Two 6206 ball bearings carry a robot's wheel axle, and an M25 x 1.5 locknut clamps their inner rings against a shoulder on the axle. A ring is needed between those inner rings.

- Axle seat: 30.01 mm diameter
- Bearings: 16 mm wide, centres 28 mm apart
- Inner rings: about 40 mm outside at their faces
- The outer rings are held apart by a separate ring, 12 mm long and 54 mm in the bore
- Besides the nut's clamping force, it passes up to 900 N of side thrust from the wheel
- It turns with the axle, inside a sealed housing
- 200 a year

The length is the size that matters. Bearing centres 28 mm apart and rings 16 mm wide leave 12 mm, the same as the outer ring's. With equal lengths, the nut can be pulled tight without loading the balls sideways.

The ring is turned, bored and parted off S235 bar, then faced at the back so that its ends are parallel. The 30.2 mm bore slides over the ground seat with 0.1 mm a side. The outside is 38 mm: inside the 40 mm of the bearing rings, so it can't touch seals or balls, and 8 mm a side clear of the fixed outer ring.

Chamfers of 0.5 mm leave end faces of 311 mm². Even pulled up with 100 Nm, the M25 nut clamps with about 100 / (0.2 × 0.025) = 20,000 N, or 20,000 / 311 = 64 MPa on these faces. The side thrust adds only 900 / 311 = 3 MPa. S235 yields at 235 MPa, so mild steel is ample. Blackening is enough rust protection in a sealed housing.

The part in build123d (millimetres):

```python
"""Inner spacer."""

from build123d import *

INNER_BEARING = 201
OUTER_BEARING = 229
SPACER = OUTER_BEARING - INNER_BEARING - 16


def outline(points, corner=0, plane=Plane.XY):
    with BuildSketch(plane) as sketch:
        with BuildLine():
            Polyline(*points, close=True)
        make_face()
        if corner:
            fillet(sketch.vertices(), corner)
    return sketch.sketch


def turned(profile, mode=Mode.ADD):
    """Revolves (radius, z) points about z; a third number chamfers that corner."""
    points = []
    for before, p, after in zip([profile[-1], *profile], profile, [*profile[1:], profile[0]]):
        here = Vector(p[:2])
        points += [here + (Vector(q[:2]) - here).normalized() * p[2] for q in (before, after)] if len(p) > 2 else [here]
    revolve(outline(points, plane=Plane.XZ), Axis.Z, mode=mode)


bore = 30.2
outside = 38
length = SPACER
edge = 0.5

with BuildPart() as part:
    turned([(bore / 2, 0, edge), (outside / 2, 0, edge), (outside / 2, length, edge), (bore / 2, length, edge)])

result = part.part
```
